- Middle shell of a dust-exposed servo; carries motor, potentiometer and the gears' lower bearings. 10,000 a year.
- Datum: footprint's centre, z up from the servo's base. Outline 41 x 21 mm.
- Upper shell: seam z 15.2, opening 38.6 x 18.6. Cover: seam z 5.9, opening 38.9 x 18.9. Four 2 mm screws pass at (±17.8, ±7.8); round them, bosses fill the openings' corners, radius 2 mm in the upper shell and 2.6 mm in the cover.
- Motor, x 6.45: 16 x 12 mm, face z 16, nose 4 mm; M1.6 holes at radius 5.5, ±75° from +x; 3.5 mm pinion up to z 19.8.
- Potentiometer, x −11.3: 10 mm body, face z 13.5, 3 mm shaft upward, key toward −x, ear screws y ±6.8, ears' top z 9.
- Above it: bearing, 6 mm bore, z 20–22.5, 117 N sideways.
- Grooved bronze bushes, 3 x 2 mm: tops z 18.6 (x −0.9), z 22.6 (x 7.5).
- 12.3 mm wheel lowers to z 18.6, x −0.9; 6.6 mm cup surrounds the second bush.
- Board: 17 mm wide, top z 3.3.
- Lead grommet: 6 x 3.4 mm, z 5.9, −x end.

Everything that sets the gears' lower centres belongs in one stiff piece, so this is a single moulding in 30% glass-filled nylon, cored from above and below. A 1.4 mm deck divides it.

The bearing stands on a hollow post that lets the potentiometer's shaft through. Its foot widens to 7.8 mm: 117 N at 3.85 mm above the deck gives about 10 MPa there. The post continues below the deck, where ribs tie it to a ring and to the walls.

The second bush lies almost over the motor pinion. A 6 mm bridge carries it, hollow below for the pinion and cut away on one side so that the 12.3 mm wheel can drop past and mesh. Both bushes are moulded in, which holds their centres better than pressing them into plastic.

A 4.02 mm hole centres the motor's nose. The raised deck enters the upper shell with 0.05 mm a side, and small crush ribs take up that play. A lip enters the cover with 0.05 mm a side and keeps coarse dust out. It stops at the four screw bosses, though, and neither fit keeps out fine dust, so a 0.4 mm bead of silicone-free sealant closes each seam. The beads pass inside the screws, where the land is at least 0.85 mm wide, so that dust from the screw holes stays out too; the lower one ends against the grommet's sides. The screws are tightened while both beads are wet, which presses them to a film and lets the shells meet. A servo that is opened for repair needs new beads. The sealant is free of solvents, which can crack the polycarbonate cover, and of a kind that its maker approves for that plastic. Silicone won't do: sparks at the motor's brushes turn its vapour into silica, which insulates and wears them.

The part in CadQuery (millimetres):

```python
"""Middle case."""

import math
import cadquery as cq

CASE_L = 41
CASE_W = 21
CASE_R = 1
DRAFT = 0.5
LOWER_SEAM = 5.9
UPPER_SEAM = 15.2  # both seams get a bead of silicone-free sealant, inside the screws
SEAM_BREAK = 0.15
COVER_SLOPE = 4
WALL = 1.2
MIDDLE_WALL, DECK_UNDER, DECK = 2.05, 16, 17.4
COVER_WALL = 1.05
COVER_BOSS_R = 2.6
LIP_Z = 4.5
FIT = 0.05  # a side, between the shells
CRUSH, CRUSH_D, CRUSH_PITCH_X, CRUSH_PITCH_Y = 0.04, 1.6, 24, 8  # ribs on the deck's spigot that centre the upper case without play
PILOT_FIT = 0.01  # a side, round the motor's nose and the potentiometer
BOSS_WALL = 1
LEAD_IN = 0.3
SCREW_PITCH_X, SCREW_PITCH_Y = 35.6, 15.6
SCREW_CLEAR = 2.3
SCREW_BOSS_R = 2
FLOAT = 0.15  # end play of what lies between two shells
MESH_1 = (0.3, 9, 40, 0.45, 0.06)  # module, pinion's teeth, wheel's teeth, the pinion's shift (the wheel has its negative), backlash
MESH_2 = (0.3, 11, 45, 0.5, 0.04)
MESH_4 = (0.4, 13, 39, 0.5, 0.03)
ADDENDUM = 0.95
PINION_BACKLASH = 0.01  # the wheel takes the rest


def wheel_of(mesh):
    return mesh[0], mesh[2], -mesh[3], mesh[4] - PINION_BACKLASH


def centres(mesh):
    return mesh[0] * (mesh[1] + mesh[2]) / 2


def tip_d(gear):
    module, teeth, shift, _ = gear
    return module * (teeth + 2 * (shift + ADDENDUM))


OUTPUT_X = -11.3
CENTRE_X = OUTPUT_X + centres(MESH_4)
SECOND_X = CENTRE_X + centres(MESH_2)
MOTOR_X = CENTRE_X + centres(MESH_1)
BUSH_D, BUSH_L, BUSH_LEAD_IN, BUSH_PROUD = 3, 2, 0.15, 0.1  # the centre pin slips into one bush, the second gear's journal runs in the other
BUSH_GROOVE, BUSH_GROOVE_D = 0.6, 2.7  # keys it into the moulding
PIN_BOSS_D, BRIDGE_D, BRIDGE_UNDER, BRIDGE_GAP = 5, 6, 20.1, 0.2  # the first gear drops past the bridge onto its pin
BREAK = 0.1
FIRST_Z = 18.6
SECOND_Z = 22.6
STEP = FLOAT + 0.25  # from one gear up to the next that passes over it: 0.25 is left when the lower has used all its end play
HUB_Z = 20
BEARING_BORE = 6
BEARING_W = 2.5
RING_SLIP = 0.01
RELIEF = 0.2
POST_SHOULDER, POST_FOOT, POST_ROOT_R, POST_BORE = 7, 7.8, 0.5, 3.4
MOTOR_D = 16
MOTOR_NOSE = 4
MOTOR_SCREW = 1.6
MOTOR_SCREW_R = 5.5
MOTOR_SCREW_ANGLE = 75  # each way from +x: the holes aren't opposite, so the motor fits one way round
CRADLE_Z, CRADLE_W = 10, 10
POT_D = 10
POT_H = 5.5
POT_FACE = 13.5
POT_KEY_W = 1.2
POT_EAR_PITCH = 13.6
POT_EAR_T = 1
POT_SEAT_H = 1.5
POT_SCREW = 1.7
POT_PILOT = 1.35
BOARD_W = 17
BOARD_T = 0.8
BOARD_Z = 2.5
BOARD_POSTS = (-7.5, 12)
BOARD_LAP = 1
GROMMET_W = 6
GROMMET_H = 3.4
GROMMET_SQUEEZE = 0.4  # the shells press it onto the wires, by a fifth of its rubber
POST_D = BEARING_BORE - RING_SLIP
LOWER_BUSHES = [(CENTRE_X, 0, FIRST_Z), (SECOND_X, 0, SECOND_Z)]
BOARD_TOP = BOARD_Z + BOARD_T
POT_Z = POT_FACE - POT_H
SCREWS = [(i * SCREW_PITCH_X / 2, j * SCREW_PITCH_Y / 2) for i in (-1, 1) for j in (-1, 1)]
MOTOR_HOLES = [(MOTOR_SCREW_R * math.cos(math.radians(MOTOR_SCREW_ANGLE)), j * MOTOR_SCREW_R * math.sin(math.radians(MOTOR_SCREW_ANGLE))) for j in (-1, 1)]
MOTOR_SCREWS = [(MOTOR_X + x, y) for x, y in MOTOR_HOLES]
POT_SCREWS = [(OUTPUT_X, j * POT_EAR_PITCH / 2) for j in (-1, 1)]


def level(z, x=0, way=1):
    """A workplane at that height which faces up (1) or down (-1)."""
    return cq.Workplane(cq.Plane(origin=(x, 0, z), xDir=(1, 0, 0), normal=(0, 0, way)))


def room_outline(wall, boss_r, z):
    """The inside of a shell: its outline less the wall, with a boss round each corner screw."""
    x, y = CASE_L / 2 - wall, CASE_W / 2 - wall
    screw_x, screw_y = SCREW_PITCH_X / 2, SCREW_PITCH_Y / 2
    a, b = screw_x - boss_r, screw_y - boss_r
    return (
        level(z)
        .moveTo(x, -b)
        .lineTo(x, b)
        .lineTo(screw_x, b)
        .radiusArc((a, screw_y), boss_r)
        .lineTo(a, y)
        .lineTo(-a, y)
        .lineTo(-a, screw_y)
        .radiusArc((-screw_x, b), boss_r)
        .lineTo(-x, b)
        .lineTo(-x, -b)
        .lineTo(-screw_x, -b)
        .radiusArc((-a, -screw_y), boss_r)
        .lineTo(-a, -y)
        .lineTo(a, -y)
        .lineTo(a, -screw_y)
        .radiusArc((screw_x, -b), boss_r)
        .close()
        .val()
    )


def drafted_room(wall, boss_r, z0, z1, slope=DRAFT):
    """That outline from z0, narrowing toward z1."""
    lean = abs(z1 - z0) * math.tan(math.radians(slope))
    return cq.Solid.makeLoft([room_outline(wall, boss_r, z0), room_outline(wall + lean, boss_r + lean, z1)], True)


def lead_in(x, y, z, d, size=LEAD_IN):
    """The cone that chamfers the mouth of a hole which runs up from z."""
    return cq.Solid.makeCone(d / 2 + size, d / 2, size, cq.Vector(x, y, z))


def cored_hole(x, y, z0, z1, d):
    """A moulded hole, d across at its mouth z0, with draft up to z1."""
    return cq.Solid.makeCone(d / 2, d / 2 - (z1 - z0) * math.tan(math.radians(DRAFT)), z1 - z0, cq.Vector(x, y, z0))


def pinion_chamber():
    """Centres the motor's nose and runs up into the bridge."""
    return (
        level(DECK_UNDER, MOTOR_X)
        .circle(MOTOR_NOSE / 2 + PILOT_FIT)
        .extrude(BRIDGE_UNDER - DECK_UNDER, taper=DRAFT)
        .union(lead_in(MOTOR_X, 0, DECK_UNDER, MOTOR_NOSE, RELIEF))
    )


def post_bore():
    """The way for the potentiometer's shaft."""
    return cored_hole(OUTPUT_X, 0, POT_FACE, HUB_Z + BEARING_W - RELIEF, POST_BORE)


def bush_room():
    """What a pin bush on its core pin leaves free of plastic."""
    groove = level((BUSH_L - BUSH_GROOVE) / 2).circle(BUSH_D).circle(BUSH_GROOVE_D / 2).extrude(BUSH_GROOVE)
    return level(0).circle(BUSH_D / 2).extrude(BUSH_L).faces(">Z").edges().chamfer(BUSH_LEAD_IN).cut(groove)


def grommet_notch():
    """Half of the window for the grommet, from the shell's rim upward."""
    return (
        level(LIP_Z, (MIDDLE_WALL - CASE_L) / 2)
        .rect(2 * MIDDLE_WALL, GROMMET_W + 2 * FIT)
        .extrude(LOWER_SEAM - LIP_Z + (GROMMET_H - GROMMET_SQUEEZE) / 2, taper=DRAFT)
    )


outline = cq.Sketch().rect(CASE_L, CASE_W).vertices().fillet(CASE_R).reset()
case = (
    level(LOWER_SEAM)
    .placeSketch(outline)
    .extrude(UPPER_SEAM - LOWER_SEAM, taper=DRAFT)
    .faces(">Z")
    .edges()
    .chamfer(SEAM_BREAK)
)

# Lip into the cover
case = case.union(drafted_room(COVER_WALL + FIT, COVER_BOSS_R + FIT, LOWER_SEAM, LIP_Z, COVER_SLOPE))

# The raised deck is the spigot for the upper case
case = (
    case.union(drafted_room(WALL + FIT, SCREW_BOSS_R + FIT, UPPER_SEAM, DECK))
    .faces(">Z")
    .edges()
    .chamfer(LEAD_IN)
)
inset = 2 * (WALL - CRUSH) + CRUSH_D
for pitches in ((CRUSH_PITCH_X, CASE_W - inset), (CASE_L - inset, CRUSH_PITCH_Y)):
    case = case.union(
        level(UPPER_SEAM)
        .rarray(*pitches, 2, 2)
        .circle(CRUSH_D / 2)
        .extrude(DECK - LEAD_IN - UPPER_SEAM, taper=COVER_SLOPE)
    )

# Room for motor and potentiometer
step_z = UPPER_SEAM - WALL
case = case.cut(drafted_room(MIDDLE_WALL, SCREW_BOSS_R, LIP_Z, step_z))
case = case.cut(drafted_room(MIDDLE_WALL + 3 * FIT, SCREW_BOSS_R + BOSS_WALL, step_z, DECK_UNDER))

# Motor cradle
cradle = (
    cq.Sketch()
    .circle(MOTOR_D / 2 + FIT + WALL)
    .circle(MOTOR_D / 2 + FIT, mode="s")
    .rect(CASE_L, CRADLE_W, mode="i")
    .clean()
)
case = case.union(level(DECK_UNDER, MOTOR_X, -1).placeSketch(cradle).extrude(DECK_UNDER - CRADLE_Z, taper=DRAFT))

# The post goes on under the deck, where ribs tie it to a ring and to the walls; the potentiometer seats on them
post_ribs = (
    cq.Sketch()
    .circle(POT_D / 2 + WALL)
    .circle(POT_D / 2 + PILOT_FIT, mode="s")
    .circle(POST_D / 2)
    .rect(WALL, POT_D + WALL)
    .clean()
)
case = case.union(level(DECK_UNDER, OUTPUT_X, -1).placeSketch(post_ribs).extrude(DECK_UNDER - POT_FACE))
rib_x = WALL + LEAD_IN - CASE_L / 2
rib_l = MOTOR_X - MOTOR_D / 2 + CASE_L / 2 - 2 * WALL
case = case.union(level(DECK_UNDER, rib_x + rib_l / 2, -1).rect(rib_l, WALL).extrude(DECK_UNDER - POT_FACE))

# Seat ring, with a gap for the potentiometer's key, and screw bosses
seat = (
    cq.Sketch()
    .circle(POT_D / 2 + WALL)
    .circle(POT_D / 2 + PILOT_FIT, mode="s")
    .push([(-POT_D / 2, 0)])
    .rect(POT_D, POT_KEY_W + 2 * BREAK, mode="s")
    .reset()
    .clean()
)
case = case.union(level(POT_FACE, OUTPUT_X, -1).placeSketch(seat).extrude(POT_SEAT_H))
case = case.cut(lead_in(OUTPUT_X, 0, POT_FACE - POT_SEAT_H, POT_D + 2 * PILOT_FIT))
pot_bosses = (
    cq.Sketch()
    .push([(x, y + math.copysign(POT_SCREW / 2, y)) for x, y in POT_SCREWS])
    .slot(POT_SCREW, 2 * POT_SCREW, angle=90)
    .reset()
    .rect(CASE_L, CASE_W - 2 * (WALL + LEAD_IN), mode="i")
    .clean()
)
case = case.union(level(DECK_UNDER, way=-1).placeSketch(pot_bosses).extrude(DECK_UNDER - POT_Z - POT_EAR_T, taper=DRAFT))
case = case.cut(level(POT_Z).pushPoints(POT_SCREWS).circle(POT_PILOT / 2).extrude(DECK_UNDER - POT_Z))

# Ribs that the board bears on
case = case.union(
    level(DECK_UNDER, way=-1)
    .pushPoints([(x, j * (BOARD_W - BOARD_LAP) / 2) for x in BOARD_POSTS for j in (-1, 1)])
    .rect(WALL, 2 * BOARD_LAP - RELIEF)
    .extrude(DECK_UNDER - BOARD_TOP, taper=DRAFT)
)

# Post for the lower bearing, round the potentiometer's shaft
case = (
    case.union(cq.Solid.makeCone(POST_FOOT / 2, POST_SHOULDER / 2, HUB_Z - DECK, cq.Vector(OUTPUT_X, 0, DECK)))
    .union(level(DECK, OUTPUT_X).circle(POST_D / 2).extrude(HUB_Z + BEARING_W - RELIEF - DECK))
    .faces(">Z")
    .edges()
    .chamfer(LEAD_IN)
)
case = (
    case.edges("%CIRCLE")
    .filter(lambda e: math.isclose(e.radius(), POST_FOOT / 2))
    .fillet(POST_ROOT_R)
    .cut(post_bore())
)

# Bridge over the motor pinion, which carries the second gear
bridge = (
    cq.Sketch()
    .push([(SECOND_X, 0)])
    .circle(BRIDGE_D / 2)
    .reset()
    .push([(CENTRE_X, 0)])
    .circle(tip_d(wheel_of(MESH_1)) / 2 + BRIDGE_GAP, mode="s")
    .reset()
    .clean()
)
case = case.union(level(DECK).placeSketch(bridge).extrude(SECOND_Z - BUSH_PROUD - DECK, taper=DRAFT))
case = case.cut(pinion_chamber())

# Boss for the centre pin; its bush and the bridge's are moulded in
case = case.union(level(DECK, CENTRE_X).circle(PIN_BOSS_D / 2).extrude(FIRST_Z - STEP + FLOAT - DECK))
for place in LOWER_BUSHES:
    case = case.cut(bush_room().rotate((0, 0, 0), (1, 0, 0), 180).translate(place))

# Screw holes and the grommet's notch
case = case.cut(
    level(DECK_UNDER).pushPoints(MOTOR_SCREWS).circle(MOTOR_SCREW / 2 + 2 * FIT).extrude(DECK - DECK_UNDER)
)
for x, y in SCREWS:
    case = case.cut(cored_hole(x, y, LOWER_SEAM, UPPER_SEAM, SCREW_CLEAR))
case = case.cut(grommet_notch())

result = case
```
